Two small motors lie across a robot's forearm, one facing each side, and drive the wrist by toothed belts. Each needs a mounting that can be shifted to tension its belt. That makes 1,600 a year.

Interfaces, from the motor's axis with x along the belt:

- Motor: 40 mm square, 30 mm pilot, four M3 clearance holes on a 46 mm circle at 45°. It hangs inward through a window 44 mm high, and its screws come from inside.
- Forearm: M3 threads at (±13, ±28) on a milled face above and below the window, with screws driven from outside.
- Shift: 1 mm either way along x.
- Belt pull: up to 150 N along x.

It works under a sealed cover, away from coolant.

The plate bridges the 44 mm window from top to bottom, so it is a simple rectangle, 42 by 68 mm with 6 mm corners. I laser-cut it from 3 mm S235, tap it and zinc plate it. In steel, 3 mm gives the M3 motor screws one full diameter of thread. They come from inside, so the threads have to be in the plate.

The 30.4 mm bore takes the pilot. Two slots above the window and two below run along the belt, 3.6 mm wide with 2 mm between end centres, which is the 1 mm of shift each way. The pattern is symmetrical about both axes, so the same plate fits either side of the forearm and cannot be put in the wrong way up.

Four M3 at 1 kN each and a coefficient of 0.15 hold 600 N by friction, four times the belt pull.

CAD program (OpenSCAD, mm):

```openscad
// Wrist motor plate.

$fn = 96;

clear = 3.4;  // M3, ISO 273 medium

// Motor: 150 W, 0.48 N m, 40 square
pilot = 30;
pcd = 46;
count = 4;
m = 3;

narrowest_slot = 3.6;

// Plate
corners = [[15, 28, 6], [-15, 28, 6], [-15, -28, 6], [15, -28, 6]];  // x, y, radius
slots = [for (x = [-13, 13], y = [-28, 28]) [x, y]];
slot_travel = 2;
slot_width = max(clear, narrowest_slot);
thick = 3;

// The holes of a bolt ring, half a step off the x axis.
module bolt_circle(pcd, count, d) {
    for (k = [0 : count - 1])
        rotate((k + 0.5) * 360 / count)
            translate([pcd / 2, 0])
                circle(d = d);
}

module outline(shape) {
    hull()
        for (c = shape)
            translate([c[0], c[1]])
                circle(r = c[2]);
}

module slot(travel, width) {
    hull()
        for (x = [-travel / 2, travel / 2])
            translate([x, 0])
                circle(d = width);
}

// A plate with round holes and tensioning slots.
linear_extrude(thick)
    difference() {
        outline(corners);
        circle(d = pilot + 0.4);
        bolt_circle(pcd, count, m);
        for (s = slots)
            translate(s)
                slot(slot_travel, slot_width);
    }
```
